A heavy instrument lid turns on two short pins, one each side, through up to 90°. A counterbalance spring pushes on the lid, so one pin can see about 200 N across its axis. Each is fitted from outside and must be removable for service.

Distances run from the outer face of the lid's ear:
- The ear is 1.2 mm sheet with a 6.1 mm hole. The pin must turn with it.
- Outboard, a fixed bronze bush with an 8 mm bore and 10 mm outside diameter runs from 0.1 to 4.0 mm.
- Inboard, a 1.6 mm washer and an M6 locking nut 7 mm high hold the pin.

The lid must swing freely with the nut fully tight. 3,000 a year, indoors, without regular oiling.

Tightening the nut must clamp the ear and not the bush, so the pin is a shouldered bolt. The 7.92 mm journal is 4.2 mm long, against a bush that ends at 4.0 mm. The shoulder pulls up on the ear, and 0.3 mm of end play is left in all. In the 8 mm bore the running clearance is 0.08 mm.

It is turned from 10 mm hexagon bar, so the 3 mm head needs no milling and takes an ordinary spanner. Stainless 303 cuts freely and runs on bronze without plating that could wear off.

Past the shoulder, a 6 mm neck centres the ear, then a 4.7 mm relief lets the M6 thread end cleanly. The thread stands about 1 mm out of the nut. If the clamp carried nothing, 200 N at 3 mm from the relief would give 610 N·mm over 10.2 mm³, or 60 MPa.

The model, in OpenSCAD:

```openscad
// Hinge pin. z = 0 is the head's outer end and z runs inboard; the ear's outer face lies at z = 7.2.

$fn = 96;
eps = 0.01;

// d, length, pitch
steps = [[11.6, 3, 0], [7.92, 4.2, 0], [6, 1, 0], [4.7, 1.5, 0], [6, 8.5, 1]];
flats = 10;

// The chamfer on an end: down to the root where a thread starts.
function end_break(step) = max(0.2, 0.6 * step[2]);

// Height at which step i starts.
function start(i) = i == 0 ? 0 : start(i - 1) + steps[i - 1][1];

last = len(steps) - 1;
z = start(len(steps));
r0 = steps[0][0] / 2;
r1 = steps[last][0] / 2;
c0 = end_break(steps[0]);
c1 = end_break(steps[last]);

corners = [for (i = [0:last]) for (h = [start(i), start(i + 1)]) [steps[i][0] / 2, h]];
middle = [for (i = [1:len(corners) - 2]) corners[i]];

module turned() {
    rotate_extrude()
        polygon(concat(
            [[0, 0], [r0 - c0, 0], [r0, c0]],
            middle,
            [[r1, z - c1], [r1 - c1, z], [0, z]]
        ));
}

module hexagon(across_flats) {
    circle(r = across_flats / 2 / cos(30), $fn = 6);
}

intersection() {
    turned();
    translate([0, 0, -eps])
        linear_extrude(z + 2 * eps)
            hexagon(flats);
}
```
